When a small fighting robot lifts an opponent with its fork, it would topple forward; this part is the fixed support that stops it, and it also wedges under opponents. It mounts on a vertical chassis face by two M3 threads, 16 mm apart and 13.5 mm above the floor; the face bears from 8 to 17.5 mm up. It must reach the fork's tips, 107 mm ahead of that face, inside the 49 mm gap between the prongs. Unloaded it stays just off the floor, and its tip must get under a robot riding 1 mm up. The floor pushes up on the tip with at most 5 N. One a year.

A long thin wedge with an upright fixing face is a folded strip. I cut it from 1.5 mm 5052 sheet and turn the root up 15.5 mm.

It is 31 mm wide, which leaves 9 mm to each prong. The moment runs up into the root, so the weakest section is the one through the screw slots: 5 x 107 / 9.1 = 59 MPa, about a third of yield.

The blade falls 1.4° from a heel 3 mm up, so it touches with its tip when loaded and doesn't drag along its length. Upright slots give 1 mm of setting each way to bring the tip just clear of the floor. The tip is ground to 18° with a 0.3 mm land, and its corners are rounded to 5 mm. Tumbling breaks the cut edges before painting.

The part in build123d (millimetres):

```python
"""Tongue."""

from functools import cache
from math import radians, tan
from build123d import *

GROUND_GAP = 3
TIP_R = 2
BEVEL, BEVEL_LAND = 18, 0.3
TONGUE_T, TONGUE_L, TONGUE_W, TONGUE_H = 1.5, 107.5, 31, 15.5
TONGUE_R, TONGUE_TIP_R = 2, 5
TONGUE_Z, TONGUE_SLOPE = GROUND_GAP, 1.4  # the blade falls from its heel, so that under load it bears on its tip alone
TONGUE_SCREW_Y, TONGUE_SCREW_Z, TONGUE_SET = 8, 13.5, 2  # slots set the tip just clear of the floor
CLEAR = {2: 2.4, 2.5: 2.9, 3: 3.4}


def folded(points, thickness, radius):
    """Section of a bent strip: points run along the outside of its bends, which all turn left."""
    with BuildSketch() as section:
        with BuildLine():
            FilletPolyline(*points, radius=radius + thickness)
            offset(amount=thickness, side=Side.LEFT)
        make_face()
    return section.sketch


def bevel(tip_x, thickness):
    """What is ground off the top of a tip, seen from the side."""
    run = thickness / tan(radians(BEVEL))
    with BuildSketch(Plane.XZ) as wedge:
        Polygon((tip_x, BEVEL_LAND), (tip_x, BEVEL_LAND + thickness), (tip_x - run, BEVEL_LAND + thickness), align=None)
    return wedge.sketch


TONGUE_ROOT = Plane.YZ.rotated((0, -TONGUE_SLOPE, 0))


@cache
def make_tongue():
    """The blade lies on z = 0; the upturned root, which bears on the chassis, rises from x = 0."""
    with BuildPart() as tongue:
        top = TONGUE_ROOT.from_local_coords((0, TONGUE_H))
        section = folded([(top.X, top.Z), (0, 0), (TONGUE_L, 0)], TONGUE_T, TONGUE_R)
        extrude(Plane.XZ * section, TONGUE_W / 2, both=True)
        fillet(tongue.edges().filter_by(Axis.Z).group_by(Axis.X)[-1], TONGUE_TIP_R)
        fillet(tongue.edges().filter_by(Axis((0, 0, 0), TONGUE_ROOT.z_dir)).group_by(Axis.Z)[-1], TIP_R)
        with BuildSketch(TONGUE_ROOT):
            with Locations(*[(j * TONGUE_SCREW_Y, TONGUE_SCREW_Z - TONGUE_Z) for j in (1, -1)]):
                SlotCenterToCenter(TONGUE_SET, CLEAR[3], rotation=90)
        extrude(amount=TONGUE_T, mode=Mode.SUBTRACT)
        extrude(bevel(TONGUE_L, TONGUE_T), TONGUE_W, both=True, mode=Mode.SUBTRACT)
    return tongue.part


result = make_tongue()
```
